A plastic guide roller on a van door turns on this fixed axle, which stands out from one face of a steel leg. Distances are from that face.

- The leg is 3.42 mm thick and 14.5 mm wide, with a 6.5 mm hole whose edge on the roller's side is rounded by 0.4 mm.
- The roller has a 9.2 mm bore and is 13.7 mm long between its end faces. The outer face is a hub 12.4 mm across, in a recess 14.5 mm wide and 0.8 mm deep, with a 0.4 mm chamfer at the bore.
- The roller needs 0.2 to 0.5 mm of end play and must not come off.
- The track's roof is 19.7 mm away.
- Load: 200 N across the axle, up to 10.9 mm out, in either direction. No yield at 1.5 times that.
- The axle must neither tilt nor turn in the leg.
- Greased bore; rain and road salt outside.
- Quantity: 100,000 a year.

The load bends the axle most at the leg, so the pin needs a firm seat there. A 9 mm journal ends in a shoulder, and a tail, made 6.25 mm thick to enter the 6.5 mm hole, goes through the leg and is riveted to a head 9.5 mm across and 1.8 mm high. That swells the tail to fill the hole and pulls the shoulder tight, so the pin can't tilt or turn.

Bending is 200 × 10.9 / 71.6 mm³ = 30 MPa in the journal and 81 MPa nominal in the tail. A 0.4 mm radius eases the step between them.

The journal is 14.1 mm long, which leaves the 13.7 mm roller 0.4 mm of end play however hard the tail is riveted. The outer head is 12.5 mm across, covers the roller's hub and ends 16.1 mm out, short of the roof.

I use C10C, cold headed and zinc plated: it is soft enough for the tail to spread, and every step shrinks away from the head.

The model, in CadQuery:

```python
"""Side pin. As riveted. Axis z; the shoulder that bears on the leg is at z = 0."""

import cadquery as cq

sheet = 3.42
side_hole_d = 6.5
root_r = 0.4  # of a side pin's tail, and the rolled-in edge of its hole, which is pierced from the front
roller_l = 14.5
recess_depth = 0.8
end_play = 0.4
head_d, head_h, head_r = 12.5, 2, 0.8
head_flat_d, head_crown = 9, 0.25
journal_d = 9  # runs greased
tail_head_d, tail_head_h = 9.5, 1.8
edge_r = 0.4  # small corner radii of pins and rollers
journal_l = roller_l - recess_depth + end_play


def nearest(point):
    return cq.selectors.NearestToPointSelector((*point, 0))


top, tail_z = journal_l + head_h, -sheet - tail_head_h
rim, root = (head_d / 2, top - head_crown), (journal_d / 2, journal_l)
tail_rim, tail_root = (tail_head_d / 2, tail_z), (side_hole_d / 2, 0)
section = (
    cq.Sketch()
    .polygon([
        (0, tail_z), tail_rim, (tail_head_d / 2, -sheet), (side_hole_d / 2, -sheet), tail_root, (journal_d / 2, 0),
        root, (head_d / 2, journal_l), rim, (head_flat_d / 2, top), (0, top), (0, tail_z),
    ])
    .vertices(nearest(rim)).fillet(head_r).reset()
    .vertices(nearest(tail_rim)).fillet(head_r).reset()
    .vertices(nearest(root)).fillet(edge_r).reset()
    .vertices(nearest(tail_root)).fillet(root_r).reset()
)
pin = cq.Workplane("XZ").placeSketch(section).revolve(360, (0, 0, 0), (0, 1, 0))

result = pin
```
